- The part closes the bottom of a cabinet's rear bay, ties the bulkhead to a castor rail and carries two air pumps of 1.1 kg and a 0.6 kg carbon filter.
- Datum: x from the cabinet's middle, y from the rear face of the bulkhead, z from the top of the castor rail.
- The side walls' inner faces are 796.2 apart. Their rear flanges begin at y 241.7, and a removable rear panel at y 243.6.
- A rail 50 wide runs across underneath, centred on y 180. Two M12 castor stems come up through it at x ±327 and end 3 mm above its top.
- The pumps are held by M4 screws at x ±185 and ±315, y 128, and the filter at x ±65, y 88. All are fitted from above; the underside is about 120 mm off the ground.
- Indoors, with some solvent vapour. 200 a year.

Under 3 kg stands on this floor, and the castor rail takes the machine's weight. What matters is that it ties the bulkhead to the rail.

It is a shallow pan of 1.9 mm DC01, 796.2 x 241.7, laser-cut, folded and powder coated after the frame is welded. All four edges turn up by 20 mm. That leaves the underside flat on the rail and gives the front edge an upright face to weld to the bulkhead. The rear edge stops 1.9 mm short of the removable panel.

The castor stems stand 3 mm above the rail, so they would strike a closed sheet. Two 16 mm holes give each M12 stem 2 mm all round.

Six 5.4 mm holes take pressed-in M4 nuts. The pumps and filter can then be screwed down from above, with nobody holding a nut under the machine.

CAD program (FreeCAD, mm):

```python
"""Rear floor, in its place in the cabinet.

Here y counts from the face of the front posts and z from the ground; the brief's datum lies at y 431.9, z 120.
"""

import math

import FreeCAD as App
import Part
from FreeCAD import Vector

T_SKIN = 1.52
T_FRAME = 1.9
SEAM = 0.2  # open corner of a folded pan
WIDTH = 800
REAR = 677
FLANGE_H = 20
BULKHEAD = 430
BACK = BULKHEAD + T_FRAME
RAIL_T = 12
Z_FLOOR = 120
CASTOR_Y = 612
CASTOR_X = 327
Z_CASTOR = Z_FLOOR - RAIL_T
MANIFOLD_X = 250
SIDES = (-1, 1)

CASTORS = [Vector(s * CASTOR_X, CASTOR_Y, Z_CASTOR) for s in SIDES]
PUMPS, FILTER = [Vector(s * MANIFOLD_X, 560, Z_FLOOR + T_FRAME) for s in SIDES], Vector(0, 520, Z_FLOOR + T_FRAME)
UNIT_SCREWS = [Vector(s * 65, 0, 4) for s in SIDES]


def beyond(places, grip):
    """Where these screws come out of the sheet."""
    return [place - Vector(0, 0, grip) for place in places]


CLINCH = {4: (5.4, 7.9, 2)}  # hole, body, height
CLINCHED = beyond([unit + screw for unit in PUMPS + [FILTER] for screw in UNIT_SCREWS], 4 + T_FRAME)


def holes(d, places, depth=30):
    return [Part.makeCylinder(d / 2, depth, place) for place in places]


def folded(t, across, h):
    """Section of a bent sheet on the XZ plane, with a flange up at each end."""
    x, r = across / 2, 2 * t
    c = x - r  # centres of the bends

    def line(x1, z1, x2, z2):
        return Part.LineSegment(Vector(x1, 0, z1), Vector(x2, 0, z2)).toShape()

    def bend(s, radius):
        k = radius * math.sqrt(0.5)
        return Part.Arc(Vector(s * (c + radius), 0, r), Vector(s * (c + k), 0, r - k), Vector(s * c, 0, r - radius)).toShape()

    return Part.Face(Part.Wire([
        line(-x, h, -x, r),
        bend(-1, r),
        line(-c, 0, c, 0),
        bend(1, r),
        line(x, r, x, h),
        line(x, h, x - t, h),
        line(x - t, h, x - t, r),
        bend(1, t),
        line(c, t, -c, t),
        bend(-1, t),
        line(t - x, r, t - x, h),
        line(t - x, h, -x, h),
    ]))


def pan(w, d, h, t):
    """A sheet on z = 0 with four flanges folded up."""
    pieces = []
    for across, along, turn in ((w, d, 0), (d, w, 90)):
        length = along / 2 - 2 * t
        sheet = folded(t, across, h).translated(Vector(0, -length, 0)).extrude(Vector(0, 2 * length, 0))
        # the flanges reach on to the corner seams; their weld beads are left out
        reach = along / 2 - t - SEAM
        flanges = [Part.makeBox(t, 2 * reach, h - 2 * t, Vector(s * (across - t) / 2 - t / 2, -reach, 2 * t)) for s in SIDES]
        pieces += [piece.rotated(Vector(0, 0, 0), Vector(0, 0, 1), turn) for piece in [sheet] + flanges]
    return pieces[0].multiFuse(pieces[1:]).removeSplitter()


depth = REAR - T_SKIN - T_FRAME - BACK
floor = pan(WIDTH - 2 * T_FRAME, depth, FLANGE_H, T_FRAME).translated(Vector(0, BACK + depth / 2, Z_FLOOR))
floor = floor.cut(holes(CLINCH[4][0], CLINCHED, 3) + holes(16, CASTORS))

result = floor
Part.show(result)
```
